Some rows of a bookcase cabinet are split in two by an upright, so that short runs of books don't fall over. That upright is the part wanted here.

It stands between two fixed solid-wood panels, 300 mm apart and 287 mm deep, with their grain running left to right. Both have 8 mm dowel holes, 12 mm deep, at 69 and 261 mm behind the front edge. A thin back closes the row behind the panels.

Books lean on it from either side. If the panel above is loaded with 25 kg and the one below is empty, about 80 N passes down through it. The buyer closes the two panels over it without glue and may take them apart again. The front edge is in plain view beside shelf edges 25 mm thick. The room is heated, and wood moisture runs from 8 to 12%. 1600 a year.

I cut it from 25 mm pine panel, so that its front edge matches the shelves, and ease the two front corners by 1.5 mm as paint needs.

The grain stands upright. The 300 mm height then hardly changes with the seasons, and the 287 mm depth swells at the same rate as the panels above and below, so the dowels stay in line.

Each end has two dowel holes, 20 mm deep, with 8.5 mm of wood on either side. The dowels are glued into the divider only. They stand 11 mm proud and drop dry into the panels, which trap the piece once they are fixed, so it needs no other fastening. The 80 N load is small for this section. Both ends are alike, so it can't be fitted upside down.

The model, in OpenSCAD:

```openscad
// Divider.

$fn = 96;

DEPTH = 310;
THICK = 25;
BOARD = 18;
EASE = 1.5;
ROW_H = 300;
BACK_T = 3;
DOWEL_D = 8;
DOWEL_EDGE = 20;
PITCH = 32;
FIRST = 37;
DOWEL_Y = [FIRST + PITCH, FIRST + 7 * PITCH];
BACK_HEAD_H = 2;
OUTER_D = DEPTH - BOARD;
PANEL_D = OUTER_D - BACK_T - BACK_HEAD_H;
EPS = 0.01;

// Section of a board, from its front edge backward, with the two front corners eased.
module eased(width, thickness) {
    t = thickness / 2;
    polygon([[t - EASE, 0], [t, EASE], [t, width], [-t, width], [-t, EASE], [EASE - t, 0]]);
}

module divider() {
    difference() {
        linear_extrude(height = ROW_H, center = true)
            eased(PANEL_D, THICK);

        for (end = [0, 1], y = DOWEL_Y)
            mirror([0, 0, end])
                translate([0, y, ROW_H / 2 - DOWEL_EDGE])
                    cylinder(h = DOWEL_EDGE + EPS, d = DOWEL_D);
    }
}

divider();
```
